A ball nut has to pull a carriage along two rails, and this part joins them. With the screw's axis and the back of the nut's flange as datum, the nut's body is 28 mm in diameter and 35 long, its flange has M5 clearance holes at ±13.4 by ±13.4, and the carriage's underside lies 33 above the axis, with M4 clearance holes 6 and 16 behind the flange at ±20; a steel flag for the position switches hangs below on two M3 screws at ±21, 17.5 behind the flange, its upper face 21 below the axis. Ball blocks on both sides leave 56 mm of width, the thrust reaches 671 N either way, and 300 pieces are needed a year.

The thrust acts 33 mm below the carriage, so the joint sees 671 × 33 = 22 N m of tilt. Spread over four M4 screws, with the block tipping on its nearer end, the most loaded one takes about 600 N, which an 11 mm deep thread in aluminium holds easily.

A plain block of 6061-T6 does the job, milled from plate in two set-ups, with the side holes drilled in a jig. It is 54 mm wide, 1 mm clear of the ball blocks on each side, and as long as the nut's body, 35 mm. The 28.05 mm bore lets the nut slide in, and 7 mm of metal remains below it. The underside lies 21 mm below the axis, so the flag needs no spacer. The M5 threads start at the flange's face and are 11.5 mm deep.

CAD program (FreeCAD, mm):

```python
"""Nut bracket."""

import FreeCAD as App
import Part
from FreeCAD import Vector

RIGHT, UP, DOWN = Vector(1, 0, 0), Vector(0, 0, 1), Vector(0, 0, -1)
PITCH = {3: 0.5, 4: 0.7, 5: 0.8, 6: 1, 8: 1.25, 12: 1.75}  # ISO metric coarse
CORE = {3: 2.5, 4: 3.3, 5: 4.2, 6: 5, 8: 6.8, 12: 10.2}
LEAD_IN = 0.5
RUN_OUT = 3  # pitches of core hole under a blind thread
BLOCK_H = 24
LAND_H = 1
SCREW_Z = -10  # the screw's axis, from the rails' undersides; the bracket itself is drawn with that axis at z = 0
FLAG_SCREW_Y = 21

nut, flange, nut_holes, nut_m, nut_screw = (28, 35), (48, 40, 10), (13.4, 13.4), 5, 20  # DIN 69051 nut, 45 long at this lead
bracket, bracket_x, bracket_y = (54, 21, BLOCK_H - LAND_H - SCREW_Z), (6, 16), 20


def grid(xs, ys, zs):
    """Every point that the given coordinates make."""
    return [Vector(x, y, z) for x in xs for y in ys for z in zs]


def both(v):
    return (-v, v)


def drill(shape, spots, way, d, depth):
    return shape.cut([Part.makeCylinder(d / 2, depth, p, way) for p in spots])


def tap(shape, spots, way, m, depth, run_out=RUN_OUT):
    """A blind thread, and some pitches of core hole under it."""
    shape = drill(shape, spots, way, m, depth)
    return drill(shape, spots, way, CORE[m], depth + run_out * PITCH[m])


def seat(shape, spots, way, d, depth):
    """A reamed or bored hole with its lead-in."""
    shape = drill(shape, spots, way, d, depth)
    return shape.cut([Part.makeCone(d / 2 + LEAD_IN, d / 2, LEAD_IN, p, way) for p in spots])


def make_nut_bracket():
    width, below, above = bracket
    length = nut[1]
    body = Part.makeBox(length, width, below + above, Vector(0, -width / 2, -below))
    body = body.makeFillet(1, [e for e in body.Edges if e.BoundBox.XLength > length / 2])
    body = seat(body, [Vector(0, 0, 0)], RIGHT, nut[0] + 0.05, length)
    body = tap(body, grid([0], both(nut_holes[0]), both(nut_holes[1])), RIGHT, nut_m, nut_screw - flange[2] + 1.5)
    body = tap(body, grid(bracket_x, both(bracket_y), [above]), DOWN, 4, 11)
    body = tap(body, grid([length / 2], both(FLAG_SCREW_Y), [-below]), UP, 3, 6)
    return body.removeSplitter()


result = make_nut_bracket()
Part.show(result)
```
